- Purpose: hold a fixed pivot pin under a steel plate, for a rocker that carries two casters.
- Datum: the pin's axis, along x; x = 0 is the face of the rocker's bush flange, and the part lies on the -x side.
- Plate: 8 mm thick, underside at z = 20. It can take slots and countersunk holes.
- Pin: 12 mm diameter, 24 mm long, hardened. It must stand out 9 mm toward the rocker.
- The rocker needs 0.3 mm of play at the flange.
- Load: 2.4 kN upward on the pin, and up to 1.7 kN along x when a caster hits a sill.
- Room: to x = -24, y ±39 and z = -25.
- Each robot has four; 4,000 a year.

The casters push up, so the block bears on the plate from below. But the load meets the pin about 4.7 mm outside the block's face and tips the block about its top edge there. The screws stand 10 mm in from that edge, so the two together carry 2.4 kN x 4.7 / 10 = 1.1 kN, which is little for M8. They also hold the block when a sill pushes along the pin, and carry the rocker when the robot is lifted.

It is sawn from S355 flat bar and milled: 20 mm thick, 60 mm wide and 31 mm high. Twenty millimetres takes the pin 15 mm deep, in a press-fit bore of 11.98 mm, and the other 9 mm stand out. A 6 mm hole behind it lets the air out, and a drift in.

On top is a tenon, 10 mm wide and 4 mm high, which fits a slot in the plate and sets the block sideways. Two M8 threads at y ±20 pass the pin's bore with 10 mm of steel between. They are 14 mm deep and take countersunk screws through the plate.

The part in build123d (millimetres):

```python
"""Trunnion block."""

import functools
from build123d import *

SEAT_Z = 95
ROCKER_Z = 75
ROCKER_PIN = (24, 15, 11.98)
TRUNNION, TRUNNION_TENON, TRUNNION_SCREWS, TRUNNION_THREAD = (20, 60, 31), (10, 4), [(0, -20), (0, 20)], 14
PIVOT_D = 12
PITCH = {3: 0.5, 4: 0.7, 5: 0.8, 6: 1, 8: 1.25, 10: 1.5, 12: 1}
DOWEL_D = 6
FRONT = (1, 0, 0)
STANDING, HANGING = (Align.CENTER, Align.CENTER, Align.MIN), (Align.CENTER, Align.CENTER, Align.MAX)


def level(z, way=1):
    """A level plane at height z that looks up or down, with x as the piece has it."""
    return Plane(origin=(0, 0, z), x_dir=FRONT, z_dir=(0, 0, way))


def spots(face, points):
    """Places on a level plane at the piece's own x, y; on any other plane at that plane's x, y."""
    flip = -1 if face.z_dir.Z < -0.5 else 1
    return [face.location * Pos(x, flip * y) for x, y in points]


def holes(face, points, d, depth, sink=0.0):
    """Holes into a face, with a 90 degree countersink or lead-in of diameter sink."""
    with Locations(*spots(face, points)):
        Cylinder(d / 2, depth, align=HANGING, mode=Mode.SUBTRACT)
        if sink:
            Cone(d / 2, sink / 2, (sink - d) / 2, align=HANGING, mode=Mode.SUBTRACT)


def tapped(face, points, m, depth):
    """Blind threads, drilled three pitches deeper."""
    holes(face, points, m, depth)
    holes(face, points, m - PITCH[m], depth + 3 * PITCH[m])


@functools.cache
def make_trunnion_block():
    """It bears on the plate from below, with its tenon in the slot; its pin stands out toward +x.

    Here z is measured from the floor, with the pin's axis at 75 and the plate's underside at 95,
    and x from the block's middle, which lies 10.3 behind the face of the bush flange.
    """
    (thick, _, _), (_, depth, seat) = TRUNNION, ROCKER_PIN
    face = Plane.YZ.offset(thick / 2)
    with BuildPart() as block:
        with Locations((0, 0, SEAT_Z)):
            Box(*TRUNNION, align=HANGING)
            Box(thick, *TRUNNION_TENON, align=STANDING)
        tapped(level(SEAT_Z), TRUNNION_SCREWS, 8, TRUNNION_THREAD)
        holes(face, [(0, ROCKER_Z)], seat, depth, PIVOT_D + 1)
        holes(face, [(0, ROCKER_Z)], DOWEL_D, thick)  # lets the air out, and a drift in
    return block.part


result = make_trunnion_block()
```
